Ten of these are needed a year, two for each mobile platform. Each hangs under the base plate and holds one of the two fixed pins on which the rear axle rocks.

Measured from the pin's axis:
- The base plate, 5 mm thick, has its underside 51 mm above. It offers 6.6 mm holes 7 mm each side of the axis, and 5 mm dowels 16 mm each side, all on one line across the axis.
- The pin is 11.92 mm thick. Its head stays outside. A groove 6.4 mm wide lies with its middle 10 mm from the head, under the line of holes. The axle's bush bears on the pin's free end, beside the lug, with its middle 20.3 mm from that line.
- The pin must neither turn nor creep out, yet come out for service from below.
- Lifting the platform pulls the pin down with 500 N. The axle's two wheels, at their drives' peak, push the lug along the axis with 340 N.
- Lugs must be interchangeable. The underside of the platform gets dust but no water.

The push along the axis acts 51 mm below the plate, and only half the thickness resists tipping. With 20 mm of thickness, 340 × 51 / 10 = 1,730 N comes on two M6 screws, and the hanging load adds 500 N. As that load hangs 20.3 mm to one side, it also tips the lug, the same way as the push, and 500 × 20.3 / 10 adds another 1,020 N. In all that is 3,250 N, or about 1,600 N a screw, which is still little for M6 in 6061. The same 20 mm puts the pin's groove at mid-thickness.

I mill the piece from a block, 44 mm wide, so that nearly 3 mm stays outside the dowels. The 12 mm bore is reamed. An M6 thread runs up from the underside into the bore, and a set screw there enters the groove. It stops both turning and creeping, and is reached from below.

One dowel sits in a reamed hole and the other in a slot that points at it, so small errors in their distance do no harm. The lower corners are cut off at 8 mm.

CAD program (CadQuery, mm):

```python
"""Pivot lug."""

import cadquery as cq

LEAD_IN, SEAT_LEAD_IN = 0.5, 0.3
PITCH = {3: 0.5, 4: 0.7, 5: 0.8, 6: 1, 8: 1.25}
CORE_HOLE = {4: 3.3, 5: 4.2, 6: 5, 8: 6.8}
PROFILE = 30
POST_Z = 143
BASE_Z = POST_Z + PROFILE
DOWEL_D = 5
DOWEL_DEPTH = 7
BLOCK_THREAD = 13
DOWEL_SLOT = 6  # overall; one dowel places a piece, and the other lines it up in this slot, so their distance may be 0.4 off
PIVOT_Z, PIVOT_T, PIVOT_BELOW, PIVOT_CHAMFER = 122, 20, 16, 8
LUG_W, LUG_SCREWS, LUG_DOWELS = 44, [(x, PIVOT_T / 2) for x in (-7, 7)], [(x, PIVOT_T / 2) for x in (-16, 16)]
PIN_D = 12


def tapped(part, points, size, depth):
    """A blind thread, with the core hole three pitches deeper."""
    part = part.pushPoints(points).hole(size, depth)
    return part.pushPoints(points).hole(CORE_HOLE[size], depth + 3 * PITCH[size])


def dowel_hole(part, point, depth):
    """Reamed H7, with a lead-in."""
    return part.pushPoints([point]).cskHole(DOWEL_D, DOWEL_D + 2 * SEAT_LEAD_IN, 90, depth)


def block_outline(width, above, below, corner):
    """A block that hangs from a plate, about the axis of its bore."""
    half = [(width / 2 - corner, -below), (width / 2, corner - below), (width / 2, above)]
    return half + [(-x, y) for x, y in reversed(half)]


def top_face(above):
    """The face by which a block hangs: x across it, y along its bore."""
    return cq.Plane(origin=(0, above, 0), xDir=(-1, 0, 0), normal=(0, 1, 0))


def dowel_slot(part, point):
    """The room of a slot as wide as its dowel, with a lead-in."""
    part = part.pushPoints([point]).slot2D(DOWEL_SLOT, DOWEL_D).cutBlind(-DOWEL_DEPTH)
    return (
        part.pushPoints([point])
        .slot2D(DOWEL_SLOT + 2 * SEAT_LEAD_IN, DOWEL_D + 2 * SEAT_LEAD_IN)
        .cutBlind(-SEAT_LEAD_IN, taper=45)
    )


def dowel_seats(part, hole, slot):
    """A reamed hole, and a slot that points at it."""
    return dowel_slot(dowel_hole(part, hole, DOWEL_DEPTH), slot)


width = LUG_W
above = BASE_Z - PIVOT_Z
bore = PIN_D
screws = LUG_SCREWS
dowels = LUG_DOWELS
set_screw = True

piece = (
    cq.Workplane("XY")
    .polyline(block_outline(width, above, PIVOT_BELOW, PIVOT_CHAMFER))
    .close()
    .moveTo(0, 0)
    .circle(bore / 2)
    .extrude(PIVOT_T)
    .edges("%CIRCLE")
    .chamfer(LEAD_IN)
)
piece = piece.copyWorkplane(cq.Workplane(top_face(above)))
piece = tapped(piece, screws, 6, BLOCK_THREAD)
piece = dowel_seats(piece, *dowels)
if set_screw:
    piece = piece.copyWorkplane(cq.Workplane("XZ", origin=(0, -PIVOT_BELOW, PIVOT_T / 2))).hole(6, PIVOT_BELOW)

result = piece
```
